All electrical connections of a laboratory instrument pass through one window in its 8 mm plastic side wall, 52 mm wide and 98 high, with M3 threads round it at (±31, ±53) from its centre. Design what fills the window: it holds four round sockets, a fuse holder and a USB socket, all with M12 threads and nuts 18 mm across flats, a power jack with an M8 thread, and a snap-in rocker switch for a 19 × 12.7 mm cut-out. A plug may be pushed in with 50 N, the air carries salt and acid vapour, and 40 are needed a year.

Eight connectors in a tall window suggest two columns of four. I set the columns 24 mm apart and the rows 24 mm apart. An M12 nut measures 20.8 mm over its corners, so neighbouring nuts clear each other by 3.2 mm and stay inside the window.

The plate is laser-cut from 2 mm aluminium and powder coated against the vapour. It measures 70 × 116 mm and overlaps the window by 9 mm all round, which covers the four screws. With 50 N on a socket, 12 mm off the middle of the 52 mm span, bending there is 50 × 14 × 38 / 52 = 512 N mm. A strip 50 mm wide, less two 12.2 mm holes, has 17 mm³ and sees 30 MPa, far below the sheet's yield.

Cut-outs are 0.2 mm larger than the parts: six of 12.2 mm, one of 8.2, and 19.2 × 12.9 for the switch. Every opening is a plain cut through flat sheet, so nothing needs bending or a second set-up.

CAD program (FreeCAD, mm):

```python
"""Connector plate."""

import FreeCAD as App
import Part
from FreeCAD import Vector

CLEAR = {3: 3.4, 4: 4.5, 5: 5.5, 6: 6.6}  # ISO 273 medium
SOCKET_D, JACK_D, SWITCH_W, SWITCH_H = 12, 8, 19, 12.7  # M12x1 round socket, M8x1 power jack, rocker switch
BRACKET_T = 2
PANEL_W = 70
PANEL_H = 116
PANEL_SCREWS = [(u, v) for u in (-31, 31) for v in (-53, 53)]
PANEL_ROWS = (36, 12, -12, -36)
PANEL_COLUMN = 12
FAN_AT, FUSE_AT, JACK_AT, BUS_AT = [(-PANEL_COLUMN, v) for v in PANEL_ROWS]
SWITCH_AT, IO_AT, SPARE_BUS_AT, USB_AT = [(PANEL_COLUMN, v) for v in PANEL_ROWS]
PANEL_SOCKETS = [FAN_AT, BUS_AT, IO_AT, SPARE_BUS_AT]


def panel(width, height, thickness, radius):
    """A plate centred on the origin, with rounded corners."""
    plate = Part.makeBox(width, height, thickness, Vector(-width / 2, -height / 2, 0))
    corners = [e for e in plate.Edges if e.BoundBox.ZLength > thickness / 2]
    return plate.makeFillet(radius, corners)


def holes(points, d, depth):
    """Cutters for holes up from z = 0."""
    return [Part.makeCylinder(d / 2, depth, Vector(x, y, 0)) for x, y in points]


part = panel(PANEL_W, PANEL_H, BRACKET_T, 3)
cutters = holes(PANEL_SCREWS, CLEAR[3], BRACKET_T)
cutters += holes(PANEL_SOCKETS + [FUSE_AT, USB_AT], SOCKET_D + 0.2, BRACKET_T)
cutters += holes([JACK_AT], JACK_D + 0.2, BRACKET_T)
switch_w, switch_h = SWITCH_W + 0.2, SWITCH_H + 0.2
cutters.append(Part.makeBox(switch_w, switch_h, BRACKET_T,
                            Vector(SWITCH_AT[0] - switch_w / 2, SWITCH_AT[1] - switch_h / 2, 0)))

result = part.cut(cutters)
Part.show(result)
```
